This small gear turns the camera of a pipe inspection and spraying crawler from side to side. 20 a year.

Heights are from the deck that the motor hangs under:
- Motor shaft: Ø6, standing up to 11, with a flat 2.5 from its centre over that whole length.
- Driven gear: stainless steel, module 1, 44 teeth, 20° pressure angle, teeth from 1 to 6 high, shafts 33 apart.
- A turning plate passes overhead at 14. A Ø3 stop pin hangs from it down to 7, and its centre passes 9.5 from the motor shaft's. A skirt wall stands 12.7 from the motor shaft's centre.
- Torque 0.5 N·m, 1 N·m at peak, at 10 turns a minute.
- Greased, in a closed room.
- It must come off the shaft again.

Shafts 33 apart and 44 teeth on the mate leave 22 teeth of module 1. The tips are then 24 across and pass the skirt by 0.7.

Brass runs well on stainless steel, which would gall on its own kind, and it turns and hobs easily from bar. The teeth are 5 wide, as on the mate. At peak they carry 1 N·m / 11 mm = 91 N, and about 91 / (5 × 1 × 0.33) = 55 N/mm² at the root, which brass bears.

A 14 mm hub rises above the teeth to 12, 2 below the turning plate and 1 clear of the stop pin's path, which lies 1 above the teeth. It takes an M3 set screw at 8.7, well clear of the mate's teeth and still on the shaft's flat. The hub's wall gives that screw 4 mm of thread, and loosening it frees the gear. The bore is reamed to 6.

The part in CadQuery (millimetres):

```python
"""Pan pinion. Its axis is Z, and the top of the motor's deck is at z = 28."""

import math
import cadquery as cq

PAN_TEETH = (22, 44)
GEAR_Z = (29, 34)


def polar(r, angle):
    return r * math.cos(math.radians(angle)), r * math.sin(math.radians(angle))


def half_tooth(module, teeth, r, backlash):
    """Half the angle that a 20 degree involute tooth spans at radius r."""
    base = module * teeth / 2 * math.cos(math.radians(20))
    involute = lambda a: math.tan(a) - a
    return (math.pi / 2 - backlash / module) / teeth + involute(math.radians(20)) - involute(math.acos(min(base / r, 1)))


def spur_gaps(teeth, z, height):
    """The gaps of a module 1 wheel with a tooth on +x."""
    radii = [teeth / 2 + h for h in (-1.25, -0.6, 0, 0.55, 1.1)]
    flank = [(r, 180 / teeth - math.degrees(half_tooth(1, teeth, r, 0.08))) for r in radii]
    left, right = [[polar(r, way * a) for r, a in flank] for way in (1, -1)]
    gap = (
        cq.Workplane("XY", origin=(0, 0, z))
        .moveTo(*left[0])
        .lineTo(*left[1])
        .spline(left[2:], includeCurrent=True)
        .lineTo(*right[-1])
        .spline(right[-2:0:-1], includeCurrent=True)
        .lineTo(*right[0])
        .close()
        .extrude(height)
        .val()
    )
    return (
        cq.Workplane("XY")
        .polarArray(0, 180 / teeth, 360, teeth)
        .eachpoint(lambda loc: gap.moved(loc))
    )


PINION_TIP_R = PAN_TEETH[0] / 2 + 1
PINION_HUB_R, PINION_SCREW_Z = 7, 36.7
BORE_R, TOP_Z, CHAMFER = 3, 40, 0.3
PAN_PINION = [
    (BORE_R + CHAMFER, GEAR_Z[0]),
    (PINION_TIP_R, GEAR_Z[0]),
    (PINION_TIP_R, GEAR_Z[1]),
    (PINION_HUB_R, GEAR_Z[1]),
    (PINION_HUB_R, TOP_Z - CHAMFER),
    (PINION_HUB_R - CHAMFER, TOP_Z),
    (BORE_R, TOP_Z),
    (BORE_R, GEAR_Z[0] + CHAMFER),
]

pinion = cq.Workplane("XZ").polyline(PAN_PINION).close().revolve(360, (0, 0, 0), (0, 1, 0))
pinion = pinion.cut(spur_gaps(PAN_TEETH[0], GEAR_Z[0], GEAR_Z[1] - GEAR_Z[0]))

# M3 set screw, through one wall of the hub
screw_hole = cq.Workplane("YZ", origin=(PINION_HUB_R, 0, PINION_SCREW_Z)).circle(3 / 2).extrude(-4.5)

result = pinion.cut(screw_hole)
```
